- Sits under the top cover of a robot's second arm. It carries the connection panel and holds the cover down.
- Datum: elbow axis; x runs to the tail.
- Below, four posts with M4 threads: x -61, y ±28, and x 36, y ±36.5.
- Above, a panel lies flat on it. Panel screws: M4 at x 1, y ±28. Accessory pillars: M4 at x -48, y ±28; a bracket may pull one up with 30 N.
- Cover screws: M3 at x 53, y ±29.5.
- Hanging through from the panel: sockets and fittings within y ±22 from x -56 to x 54, and a switch at x -17 reaching y -27.5.
- The cover's inside: 44.4 mm radius round x 26; front wall at x -68.5; straight sides that taper from that radius to y ±39.8 at the front wall.
- 500 a year, indoors.

The frame is mostly short threads round a large opening. I cut it by laser from 4 mm DC01 steel: M4 gets more than five turns, which aluminium of that thickness would hold less well after repeated service. It is zinc plated.

The panel must lie flat, so the four post screws are countersunk; an M4 head is about 2.5 mm deep and fits in the sheet.

The window is 114 x 48 mm, which clears everything that hangs from the panel. It widens to 58 mm over a 26 mm length for the switch. The widening is symmetrical and ends short of the panel screws' threads.

The outline follows the cover's inside with a 43.4 mm tail radius, 1 mm clear, and stops at x -67 at the front.

The part in CadQuery (millimetres):

```python
"""Top frame."""

import math
import cadquery as cq

CLEARANCE = {3: 3.4, 4: 4.5, 5: 5.5, 6: 6.6, 8: 9}  # ISO 273 medium
SUNK_HEAD = 2.24  # ISO 10642: head over thread


def polar(radius, angle, centre=(0, 0)):
    return centre[0] + radius * math.cos(math.radians(angle)), centre[1] + radius * math.sin(math.radians(angle))


def both_sides(*points):
    return [(x, side * y) for x, y in points for side in (1, -1)]


LINK_2 = 125
NOSE_R, TAIL_X, TAIL_R = 44, 26, 51.5
REAR_POSTS = both_sides((36, 36.5))
FRONT_POSTS = both_sides((-61, 28))
RIM_SCREWS = both_sides((53, 29.5))
TOP_FRAME_T, TOP_FRAME_FRONT, TOP_FRAME_INSET, TOP_FRAME_R, TOP_WINDOW, SWITCH_WAY = 4, -67, 8.1, 3, (114, 48), (26, 58)  # under the cover
SPACERS, TOP_SCREWS = both_sides((-48, 28)), both_sides((1, 28))
SWITCH_AT = (-17, -23)
TAPER = math.asin((TAIL_R - NOSE_R) / (TAIL_X + LINK_2))


def rounded_block(size, x=0):
    return (
        cq.Workplane("XY")
        .center(x, 0)
        .rect(*size)
        .extrude(TOP_FRAME_T)
        .edges("|Z")
        .fillet(TOP_FRAME_R)
    )


# The second arm from above, inset and cut off square at the front
tail_r = TAIL_R - TOP_FRAME_INSET
tail_x, tail_y = polar(tail_r, 90 + math.degrees(TAPER), (TAIL_X, 0))
front_y = tail_y - (tail_x - TOP_FRAME_FRONT) * math.tan(TAPER)

frame = (
    cq.Workplane("XY")
    .moveTo(TOP_FRAME_FRONT, -front_y)
    .lineTo(tail_x, -tail_y)
    .threePointArc((TAIL_X + tail_r, 0), (tail_x, tail_y))
    .lineTo(TOP_FRAME_FRONT, front_y)
    .close()
    .extrude(TOP_FRAME_T)
    .edges("|Z")
    .edges("<X")
    .fillet(2 * TOP_FRAME_R)
)

window = rounded_block(TOP_WINDOW).union(rounded_block(SWITCH_WAY, SWITCH_AT[0]))
frame = frame.cut(window)

# Sunk holes for the posts, then the M4 and M3 taps
result = (
    frame.faces(">Z")
    .workplane(origin=(0, 0, 0))
    .pushPoints(FRONT_POSTS + REAR_POSTS)
    .cskHole(CLEARANCE[4], SUNK_HEAD * 4, 90)
    .pushPoints(SPACERS + TOP_SCREWS)
    .hole(4)
    .pushPoints(RIM_SCREWS)
    .hole(3)
)
```
